A wafer flipper's two heads turn half a turn and back. At one end of the travel a light fork in each tower must report "level"; this part darkens it. One head reports 0°, the other 180°, and both should use the same piece.

It turns with a 25 mm spindle that has two flats, 23 mm apart, horizontal in both level positions. It is gripped there between a pulley's flange, 55 mm across, and a lock nut of 30 mm across flats.

The fork stands straight below the axis. Its gap is 5 mm wide, centred 0.5 mm in front of the pulley's flange, open toward the axis and closed 39.5 mm from it. The beam crosses about 36 mm from the axis.

The heads can run 4° past level before they meet a stop, and play in the stop's keyed fit adds up to 1.8°. The signal must hold all the way. Quantity: 80 a year.

Only light has to be stopped, so thin sheet is enough: 0.91 mm of 304, laser-cut flat. Pressed against the pulley, it runs in the middle of the fork's gap with 2 mm on each side.

A single arm reaches 37.5 mm from the axis. That covers the beam at 36 mm and stays 2 mm off the gap's floor.

The arm's width comes from the overtravel. At 10 mm it keeps the beam dark for asin(5 / 36) = 8° either side of level. The head may run 4° + 1.8° = 5.8° past it, and the flag's own play on the flats can take another 1.8°, which leaves 6.2° of cover. A 6 mm arm would cover 4.8° and, with that play, could let light through before the stop.

The bore has two flats, 23.3 mm apart, with the arm square to them. It therefore fits either way round, and the same piece marks 0° on one head and 180° on the other. The ring is 36 mm wide, so the nut bears on it up to its corners at 34.6 mm.

The part in build123d (millimetres):

```python
"""Flag."""

from collections import namedtuple
from build123d import *

Ring = namedtuple("Ring", "bore outside width")
Pulley = namedtuple("Pulley", "teeth bore flange hub hub_l screw")
SHEET = 0.91
B6805 = Ring(25, 37, 7)
HEAD_PULLEY = Pulley(80, 25, 55, 36, 2, 4)
FLAG_R, FLAG_W = 37.5, 10  # it darkens its fork from 8 degrees before the level position to beyond the stop
SPINDLE_FLATS = 23
KEYED_PLAY = 0.3


def keyed_bore():
    """It fits the flip spindle's two flats either way round."""
    with BuildSketch() as figure:
        Circle((B6805.bore + KEYED_PLAY) / 2)
        Rectangle(HEAD_PULLEY.hub, SPINDLE_FLATS + KEYED_PLAY, mode=Mode.INTERSECT)
    return figure.sketch


with BuildPart() as flag:
    with BuildSketch():
        Circle(HEAD_PULLEY.hub / 2)
        RectangleRounded(FLAG_W, FLAG_R, 1, align=(Align.CENTER, Align.MAX))
        add(keyed_bore(), mode=Mode.SUBTRACT)
    extrude(amount=SHEET)

result = flag.part
```
